Glued under the flat foot of a dolly's parking brake, this pad grips tables and studio floors when the foot presses down with 50 N. From the axis of the foot's M6 stud as datum, the free underside runs to x = 30.5 and y = 30.5 mm, past 4 mm pins whose ends show at (-23.5, 14) and (25.5, 0.5), and the foot's lower left edge slopes at 30 degrees through (-17.5, 0.4); the stud's socket must stay open. With the foot raised its underside is 9 mm above the floor and 5 mm must remain free below the pad. The yearly need is 500.

Natural rubber grips dry floors well, and a simple two-plate mould that parts at the glued face suits such a flat piece. The sides taper 3 degrees so that it lifts out.

The pad covers 46 x 25 mm, from x = -17.5 to 28.5 and from y = 3.5 to 28.5. That passes both pins and leaves 0.5 mm beside the stud. One corner is cut off to follow the foot's sloping edge.

It is 2.5 mm thick with nubs 0.8 mm high, 3.3 mm in all, so 5.7 mm stays free above the floor. The 22 nubs stand in five staggered rows. Each narrows from 3.5 to 2.5 mm, which also helps it leave the mould. Their tips add up to 108 mm², so 50 N presses them with 0.46 MPa. They give a little on a floor that isn't flat, and dust can go between them.

CAD program (CadQuery, mm):

```python
"""Brake pad. The axis of the foot's stud is at x = 88.5, y = -72.5; the glued face is at z = 0 and the nubs point down."""

import math

import cadquery as cq

BRAKE_PAD_X, BRAKE_PAD_Y, BRAKE_PAD_T, BRAKE_PAD_CUT = (71, 117), (-69, -44), 2.5, 6
NUB_D = 3.5
NUB_H = 0.8
NUB_PITCH = 9
NUB_ROWS = 5

(x0, x1), (y0, y1) = BRAKE_PAD_X, BRAKE_PAD_Y
nubs = [(x0 + 5 + NUB_PITCH * (column + row % 2 / 2), y1 - 4 - row * NUB_PITCH / 2) for row in range(NUB_ROWS) for column in range(row // 4, 5 - row % 2)]

corners = [(x0, y0 + BRAKE_PAD_CUT / 2), (x0 + BRAKE_PAD_CUT, y0), (x1, y0), (x1, y1), (x0, y1)]
outline = cq.Wire.makePolygon([cq.Vector(x, y, 0) for x, y in corners], close=True)
outline = outline.fillet2D(2, outline.Vertices())
bottom = outline.offset2D(-BRAKE_PAD_T * math.tan(math.radians(3)))[0].moved(cq.Location(cq.Vector(0, 0, -BRAKE_PAD_T)))
pad = cq.Workplane(obj=cq.Solid.makeLoft([outline, bottom], True))

nub = cq.Solid.makeCone(NUB_D / 2, NUB_D / 2 - 0.5, NUB_H, cq.Vector(0, 0, 0), cq.Vector(0, 0, -1))
result = pad.union(
    cq.Workplane("XY", origin=(0, 0, -BRAKE_PAD_T))
    .pushPoints(nubs)
    .eachpoint(lambda loc: nub.moved(loc), True)
)
```
